The bracket hangs a thigh bar from a hip joint and lets it swing 40° outward and 20° inward on a 5 mm fore-and-aft pin. Datum: the pin's axis and the bar's middle line. The joint's lugs have inner faces 12 mm behind and 19.2 mm ahead; the rear lug is 6 mm thick and reaches 5 mm down and 4.2 mm outward, but only 1.5 mm outward from 4 mm above the pin. The pin's two bushes are 8 mm across, with flanges 1.1 mm thick. Rubber buffers, 10 × 5 × 1.5 mm, cushion both ends: outward against the front lug's back, 12.5 mm below the pin, where it slants 40° and passes 3.5 mm from the pin's axis, inward against a face 7.5 mm above it. A 17 mm tube crosses the bar's line 44 mm above and 19 mm outward, and runs on down for 93 mm, slanting 23° forward. The bar, 28 × 10 mm, starts 14 mm below, its face 4.5 mm outward, M4 screw at 29 mm. That face is a rib 12 mm wide and 1 mm high, and the bar's corners are rounded 1.5 mm. Sideways, 8 N m must be held; fore and aft, 10 N m. Outdoor use, 200 a year.

So many directions meet here that the bracket is milled from one block of 6061-T6. Its body is 36 mm wide and 17 mm thick.

The knuckle is 28.8 mm long and leaves 1.2 mm at each lug for the bush flanges. A notch clears the rear lug. An ear, 4 mm thick, reaches behind the front lug and carries the outward buffer. There 8 N m is 640 N, on a 6.2 mm lever from the ear's root: 3,970 N mm / 44 mm³ = 90 MPa. The knuckle's sloping top carries two inward buffers.

A 17.5 mm scoop lets the tube pass at full outward swing, with 2° more for the squeezed rubber. It leaves only 1 mm of metal at the socket's front corner.

The bar lies 24 mm deep in a socket 28.3 mm wide, under a 3.5 mm roof. The M4 screw is 9 mm from the lower edge, so about 7.5 N m there pulls it with 830 N.

The model, in FreeCAD:

```python
"""Thigh bracket. X points forward, Y up and Z outward; the pin's axis lies at Y = 0, Z = 7, and the bar's middle line at X = 0."""

import math
import FreeCAD as App
import Part
from FreeCAD import Vector

RELIEF_OUT, RELIEF_IN, RELIEF_GIVE = 40, 20, 2  # the free swing each way, and what the outward buffer gives under 8 N m
RELIEF_DROP, RELIEF_Z = 44, 7
SECTION_PLAY = 0.3  # on the width, between the bar and its socket
INSIDE_R = 3.2
SMALL_R = 2.7
CLEARANCE = {3: 3.4, 4: 4.5, 5: 5.5}
CHIN_TO = 36.5
REAR_LUG_T = 6
TUBE_D, TUBE_ANGLE, TUBE_Z = 17, 23, 26
TUBE_END = 93
BRACKET_W, BRACKET_T, BRACKET_FACE, BRACKET_TO, BRACKET_TAPER, BRACKET_TIP_W, BEVEL = 36, 17, 15, 82, 10, 32, 1
BRACKET_BACK = BRACKET_FACE - BRACKET_T
RELIEF_BUSH_D = 8
LUG_GAP = 1.2
KNUCKLE_REAR = -BRACKET_W / 2 + REAR_LUG_T + LUG_GAP
RELIEF_BUFFER_T = 1.5
EAR_T, EAR_FRONT, EAR_FROM, EAR_TO, EAR_ROOT_TO, EAR_R = 4, 30, 7.5, 16, 24, 1.5
KNUCKLE_TOP, KNUCKLE_BEVEL = RELIEF_DROP - CHIN_TO - RELIEF_BUFFER_T, 4.2
NOTCH_TO, NOTCH_ROOF, NOTCH_ROOF_TOP = 52.5, 13.2, KNUCKLE_TOP - KNUCKLE_BEVEL + BEVEL  # room for the rear lug
SCOOP_D, SOCKET_FILLET = TUBE_D + 0.5, 2  # room for the spring tube at the end of the outward swing
BAR_W = 28
BAR_T = 10
BAR_Z = 1.5
BAR_FACE = BAR_Z + BAR_T
BAR_FROM = 58
BAR_FIRST_HOLE = 73


def sin(angle):
    return math.sin(math.radians(angle))


def cos(angle):
    return math.cos(math.radians(angle))


def tan(angle):
    return math.tan(math.radians(angle))


def prism(points, z, height):
    """Upright on the outline through points (x, y, corner radius), from z."""
    corners = []
    for i, (x, y, r) in enumerate(points):
        corner = Vector(x, y, z)
        before, after = points[i - 1], points[(i + 1) % len(points)]
        back = (Vector(before[0], before[1], z) - corner).normalize()
        ahead = (Vector(after[0], after[1], z) - corner).normalize()
        half = back.getAngle(ahead) / 2
        reach = r / math.tan(half)
        middle = corner + (back + ahead).normalize() * (r / math.sin(half) - r)
        corners.append((corner + back * reach, middle, corner + ahead * reach, r))
    edges = []
    for i, (start, middle, end, r) in enumerate(corners):
        edges.append(Part.LineSegment(corners[i - 1][2], start).toShape())
        if r:
            edges.append(Part.Arc(start, middle, end).toShape())
    return Part.Face(Part.Wire(edges)).extrude(Vector(0, 0, height))


def edges_at(shape, z):
    return [e for e in shape.Edges if abs(e.CenterOfMass.z - z) < 1e-4]


def swung(up, out, angle):
    """Where a place on the bracket, up and out from the relief pin, stands once it has swung outward by that angle."""
    return up * cos(angle) + out * sin(angle), out * cos(angle) - up * sin(angle)


def bracket_outline():
    """About the relief pin. Its top steps down over the rear lug."""
    half, end = BRACKET_W / 2, RELIEF_DROP - BRACKET_TO
    step = (KNUCKLE_REAR - 2 * LUG_GAP, NOTCH_ROOF_TOP)
    return [
        (-half, NOTCH_ROOF_TOP, EAR_R),
        (-half, end + BRACKET_TAPER, 2 * BRACKET_TAPER),
        (-BRACKET_TIP_W / 2, end, 0),
        (BRACKET_TIP_W / 2, end, 0),
        (half, end + BRACKET_TAPER, 2 * BRACKET_TAPER),
        (half, KNUCKLE_TOP, EAR_R),
        (step[0] + KNUCKLE_TOP - NOTCH_ROOF_TOP, KNUCKLE_TOP, 0),
        (*step, INSIDE_R),
    ]


def eared_outline():
    """The bracket's back, with the ear that carries the outward buffer."""
    points = bracket_outline()
    ear = [
        (BRACKET_W / 2, -EAR_ROOT_TO, INSIDE_R),
        (EAR_FRONT, -EAR_TO, EAR_R),
        (EAR_FRONT, -EAR_FROM, EAR_R),
        (BRACKET_W / 2, -EAR_FROM, INSIDE_R),
    ]
    return points[:5] + ear + points[5:]


def knuckle_waste():
    """Over the knuckle, seen along the relief pin: the bevel at the face, and at the back the flat for the inward buffers."""
    face, back = BRACKET_FACE - RELIEF_Z, BRACKET_BACK - RELIEF_Z
    points = [(KNUCKLE_TOP - KNUCKLE_BEVEL - 1, face + 1), (KNUCKLE_TOP, face - KNUCKLE_BEVEL), (KNUCKLE_TOP, -KNUCKLE_TOP * tan(RELIEF_IN / 2)), swung(KNUCKLE_TOP, back, RELIEF_IN)]
    points += [(2 * KNUCKLE_TOP, points[-1][1]), (2 * KNUCKLE_TOP, face + 1)]
    profile = [Vector(BRACKET_W / 2, y, RELIEF_Z + z) for y, z in points]
    return Part.Face(Part.makePolygon(profile + profile[:1])).extrude(Vector(-BRACKET_W, 0, 0))


def bar_socket():
    half, length = (BAR_W + SECTION_PLAY) / 2, 2 * (BRACKET_TO - BAR_FROM + INSIDE_R)
    middle = RELIEF_DROP - BRACKET_TO
    low, high = middle - length / 2, middle + length / 2
    points = [(-half, low, INSIDE_R), (half, low, INSIDE_R), (half, high, INSIDE_R), (-half, high, INSIDE_R)]
    socket = prism(points, BRACKET_BACK, BAR_FACE - BRACKET_BACK)
    return socket.makeFillet(SOCKET_FILLET, edges_at(socket, BAR_FACE))


def lug_notch():
    far, end = -BRACKET_W, RELIEF_DROP - NOTCH_TO
    points = [(far, end, 0), (KNUCKLE_REAR, end, SMALL_R), (KNUCKLE_REAR, BRACKET_W, 0), (far, BRACKET_W, 0)]
    return prism(points, BRACKET_BACK, NOTCH_ROOF - BRACKET_BACK)


SCOOP = (
    App.Placement(Vector(0, 0, RELIEF_Z), App.Rotation(Vector(1, 0, 0), RELIEF_OUT + RELIEF_GIVE))
    * App.Placement(Vector(0, RELIEF_DROP, TUBE_Z - RELIEF_Z), App.Rotation(Vector(0, 0, 1), TUBE_ANGLE))
    * App.Placement(Vector(0, 0, 0), App.Rotation(Vector(1, 0, 0), 90))
)

bracket = prism(bracket_outline(), BRACKET_BACK, BRACKET_T)
bracket = bracket.makeChamfer(BEVEL, edges_at(bracket, BRACKET_FACE))
bracket = bracket.fuse(prism(eared_outline(), BRACKET_BACK, EAR_T)).removeSplitter()
bracket = bracket.makeChamfer(BEVEL / 2, edges_at(bracket, BRACKET_BACK))
bracket = bracket.cut(knuckle_waste())
bracket = bracket.cut(bar_socket())
bracket = bracket.cut(lug_notch())

scoop = Part.makeCylinder(SCOOP_D / 2, TUBE_END)
scoop.Placement = SCOOP
bracket = bracket.cut(scoop)

bar_hole = Part.makeCylinder(CLEARANCE[4] / 2, 2 * BRACKET_T, Vector(0, RELIEF_DROP - BAR_FIRST_HOLE, BRACKET_BACK))
bracket = bracket.cut(bar_hole)
pin_hole = Part.makeCylinder(RELIEF_BUSH_D / 2, 2 * BRACKET_W, Vector(-BRACKET_W, 0, RELIEF_Z), Vector(1, 0, 0))
bracket = bracket.cut(pin_hole)

result = bracket.removeSplitter()
Part.show(result)
```
